Design the piece that closes the rod end of a 40 mm hydraulic cylinder, guides its chromed 28 mm rod and houses the rod seal. It screws into a steel head with an M45 × 1.5 thread 16 mm long, a 4 mm relief and a 4 mm cone, behind which lies a 40 mm bore; the head's end face is the datum, and the socket is 34 mm deep from it. An O-ring 37 × 2 must seal in that bore. The rod seal is a U-cup, 28 × 38 × 7, and should go in without being folded. A screwed ring, M45 × 1.5 and 18 mm long under its flange, follows it and carries the wiper. Pressure is 100 bar, side load on the rod up to 300 N, and speed 300 mm/s. The cylinder works indoors, and we build 36 a year.

Phosphor bronze runs well on chrome, so the body itself can be the guide and no separate band is needed. It is turned, with plug and guide bore in one chucking, which keeps the rod in line with the thread and pilot.

The 28.06 mm bore guides over 59 mm, all of it on the oil side of the seal, so it is always lubricated. At 300 N the mean pressure is only 0.2 MPa. Oil pushes the gland outward with 641 mm² × 10 MPa = 6.4 kN. The thread passes this to the head before it reaches the relief under the collar. 12 mm of thread engage; counting only half of that as metal, at 43.5 mm across, the shear is 6.4 kN / 820 mm² = 8 MPa, which is little for bronze.

The O-ring sits on a 39.95 mm pilot past the thread, in a groove that squeezes it by a quarter. The seal's room is open toward the outside, so the U-cup drops straight in. The screwed ring bottoms behind it, because the thread's socket is 17.5 mm deep against its 18 mm. Two 6 mm holes in the 55 mm collar take a hook spanner.

The part in OpenSCAD (millimetres):

```openscad
// Gland. The bore that guides the rod lies in the oil, ahead of the seal.

$fn = 96;
eps = 0.01;

BARREL_THREAD_D = 45;
// thread reliefs: width, and how much smaller or larger than the thread
RELIEF_W = 4;
RELIEF_UNDER = 2.5;
RELIEF_OVER = 0.5;
LEAD_IN = 0.5;
GLAND_D = 55;
PLUG_D = 39.95;
PLUG_THREAD = 18;
PLUG_L = 33;
RING_GROOVE = [37, 27, 29.65];  // root diameter, start, end
GLAND_L = 51.5;
GLAND_BORE = 28.06;
ROD_SEAL_GROOVE = [38, 26, 34];  // root diameter, start, end
// for a hook spanner
SPANNER_HOLE_D = 6;
SPANNER_HOLE_DEPTH = 5;
SPANNER_HOLE_Z = 16;


// A round piece from half its section, given as [diameter, z] pairs.
module turned(points) {
    rotate_extrude()
        polygon([for (p = points) [p[0] / 2, p[1]]]);
}

// An inside thread from its relief at the floor to its mouth.
function socket(d, mouth, floor_z) = [
    [d + RELIEF_OVER, floor_z],
    [d + RELIEF_OVER, floor_z + RELIEF_W],
    [d, floor_z + RELIEF_W],
    [d, mouth]
];

// An outside thread from its relief at the shoulder, z = 0, down to its chamfered tip.
function stud(d, length) = [
    [d - RELIEF_UNDER, 0],
    [d - RELIEF_UNDER, -RELIEF_W],
    [d, -RELIEF_W],
    [d, 1 - length],
    [d - 2, -length]
];

// The plug below the thread, with its ring groove.
pilot = [
    [PLUG_D, -PLUG_THREAD],
    [PLUG_D, -RING_GROOVE[1]],
    [RING_GROOVE[0], -RING_GROOVE[1]],
    [RING_GROOVE[0], -RING_GROOVE[2]],
    [PLUG_D, -RING_GROOVE[2]],
    [PLUG_D, LEAD_IN - PLUG_L],
    [PLUG_D - 2 * LEAD_IN, -PLUG_L]
];

seal_room = [
    [GLAND_BORE, ROD_SEAL_GROOVE[1]],
    [ROD_SEAL_GROOVE[0], ROD_SEAL_GROOVE[1]],
    [ROD_SEAL_GROOVE[0], ROD_SEAL_GROOVE[2] - LEAD_IN],
    [ROD_SEAL_GROOVE[0] + 2 * LEAD_IN, ROD_SEAL_GROOVE[2]]
];

module spanner_holes() {
    for (side = [-1, 1])
        translate([side * (GLAND_D / 2 - SPANNER_HOLE_DEPTH), 0, SPANNER_HOLE_Z])
            rotate([0, side * 90, 0])
                cylinder(d = SPANNER_HOLE_D, h = SPANNER_HOLE_DEPTH + eps);
}

module gland() {
    difference() {
        turned(concat(
            [[GLAND_BORE + 2 * LEAD_IN, -PLUG_L], [GLAND_BORE, LEAD_IN - PLUG_L]],
            seal_room,
            socket(BARREL_THREAD_D, GLAND_L, ROD_SEAL_GROOVE[2]),
            [[GLAND_D, GLAND_L], [GLAND_D, 0]],
            stud(BARREL_THREAD_D, PLUG_THREAD),
            pilot
        ));
        spanner_holes();
    }
}

gland();
```
